A granite measuring machine needs four M30 x 3.5 threads in its stone, 120 a year, where riggers attach steadying gear that pulls with up to 10 kN. Each thread sits in a blind pocket in a horizontal face and must not stand above the stone, because a moving housing passes 6 mm over two of them. The nearest edge of a lapped bearing track lies 35 mm from the thread's axis, the stone is at least 395 mm deep, and the room is dry but the part must never rust into the stone.

The pull has to pass from a steel thread into stone through glue, so bond area sets the size. A sleeve 60 mm in diameter and 70 mm long has 13,200 mm² of side, and 10 kN gives 0.8 MPa of shear. Its 30 mm radius leaves 5 mm of stone before the track's edge.

Two grooves, 3 mm wide and 1.5 mm deep, lie 28 and 49 mm below the top. The glue fills them and keys itself to the sleeve. The pocket's wall has no grooves, so on the stone's side the pull still hangs on adhesion alone, at the same 0.8 MPa. Under the grooves 13.5 mm of wall remains round the thread.

I turn it from stainless 303, which cuts well and won't rust in the pocket. The M30 thread runs right through, so it needs no runout at a blind end. Both outer edges have a 0.5 mm chamfer that leads the sleeve into its pocket, and the flat top sits flush with the stone.

The model, in CadQuery:

```python
"""Auxiliary insert."""

import cadquery as cq

INSERTS = {12: (22, 40), 30: (60, 70), 36: (100, 200)}  # thread: diameter and length of its insert
INSERT_GROOVES = (0.4, 0.7)
LEAD_IN = 0.5


def turning(points):
    """The solid that a profile in (radius, z) makes about z."""
    return cq.Workplane("XZ").polyline(points).close().revolve(360, (0, 0, 0), (0, 1, 0))


m = 30
bore = 30

d, length = INSERTS[m]
body = turning([(bore / 2, 0), (d / 2 - LEAD_IN, 0), (d / 2, -LEAD_IN), (d / 2, LEAD_IN - length), (d / 2 - LEAD_IN, -length), (bore / 2, -length)])
for z in (-share * length for share in INSERT_GROOVES):
    body = body.cut(turning([(d / 2 - 1.5, z), (d / 2, z), (d / 2, z - 3), (d / 2 - 1.5, z - 3)]))

result = body
```
